Two hose bundles run along the side of a robot arm through a stack of plastic half shells, 30 × 64 mm in plan and 74 mm high. Two M6 screws, 46 mm apart on the stack's long centre line, go down through it into the arm. This part caps the stack and spreads the screws' force, so that the shells grip without cracking. When the arm folds back, the edge of a plastic hood passes 79 mm from the arm's side, and nothing may touch it. The arm works in dust and spray; 150 caps are needed a year.

Only 79 − 74 = 5 mm remain between the stack and the hood, and that settles the shape. A button-head M6 screw would stand 3.3 mm above the cap and hit the hood, so the screws are countersunk.

The M6 countersink is 13.4 mm wide and 3.4 mm deep. A 4 mm plate just holds it and leaves 1 mm to the hood.

The cap has the stack's own outline, 30 × 64 mm with 3 mm corners, so it presses on the whole top shell. It is laser-cut from S355, then drilled and countersunk at 23 mm to each side of its middle. Zinc plating protects it, including the countersinks, where the screws would rub off paint.

The part in build123d (millimetres):

```python
"""Clamp plate. Its screws are sunk, so that the clamp dips into the hood's slot."""

import math
from build123d import *

EYE = "eye"
CLEAR = {3: 3.4, 4: 4.5, 5: 5.5, 6: 6.6, 8: 9, 10: 11, 12: 13.5, 16: 17.5}
SUNK_HEAD = 2.24  # ISO 10642, times the diameter
CLAMP = (30, 64, 18.5)
CLAMP_PLATE = [(x * CLAMP[0] / 2, y * CLAMP[1] / 2, 3) for x, y in ((1, -1), (1, 1), (-1, 1), (-1, -1))]
CLAMP_PLATE_T = 4


def polar(radius, angle, centre=(0, 0)):
    return centre[0] + radius * math.cos(math.radians(angle)), centre[1] + radius * math.sin(math.radians(angle))


def bearing(a, b):
    return math.degrees(math.atan2(b[1] - a[1], b[0] - a[0]))


def outline(nodes):
    """The face inside a chain of straight lines and tangent arcs."""
    runs, arcs = [], []
    for a, b in zip(nodes, nodes[1:] + nodes[:1]):
        ra, rb = (n[2] if EYE in n else 0 for n in (a, b))
        way = bearing(a, b) + math.degrees(math.asin((ra - rb) / math.dist(a[:2], b[:2])))
        runs.append(way)
    for node, before, after in zip(nodes, runs[-1:] + runs, runs):
        radius, turn = node[2] if len(node) > 2 else 0, (after - before + 180) % 360 - 180
        if EYE in node:
            centre, turn, side = node, turn % 360, 90
        else:
            side = math.copysign(90, turn)
            centre = polar(radius / math.cos(math.radians(turn / 2)), before + turn / 2 + side, node)
        arcs.append([polar(radius, before + turn * k - side, centre) for k in (0, 0.5, 1)])
    edges = []
    for arc, following, way in zip(arcs, arcs[1:] + arcs[:1], runs):
        assert abs((bearing(arc[2], following[0]) - way + 180) % 360 - 180) < 1, f"no room for the radius at {arc[1]}"
        if math.dist(arc[0], arc[2]) > 1e-6:
            edges.append(Edge.make_three_point_arc(*arc))
        edges.append(Edge.make_line(arc[2], following[0]))
    return Face(Wire(edges))


def countersunk(size, depth, *places):
    with Locations(*places):
        CounterSinkHole(CLEAR[size] / 2, SUNK_HEAD * size / 2, depth, 90)


def clamp_screws(at=(0, 0), angle=0):
    return [polar(CLAMP[1] / 2 - 9, angle + a, at) for a in (-90, 90)]


with BuildPart() as cover:
    extrude(outline(CLAMP_PLATE), CLAMP_PLATE_T)
    countersunk(6, CLAMP_PLATE_T, *((*p, CLAMP_PLATE_T) for p in clamp_screws()))

result = cover.part
```
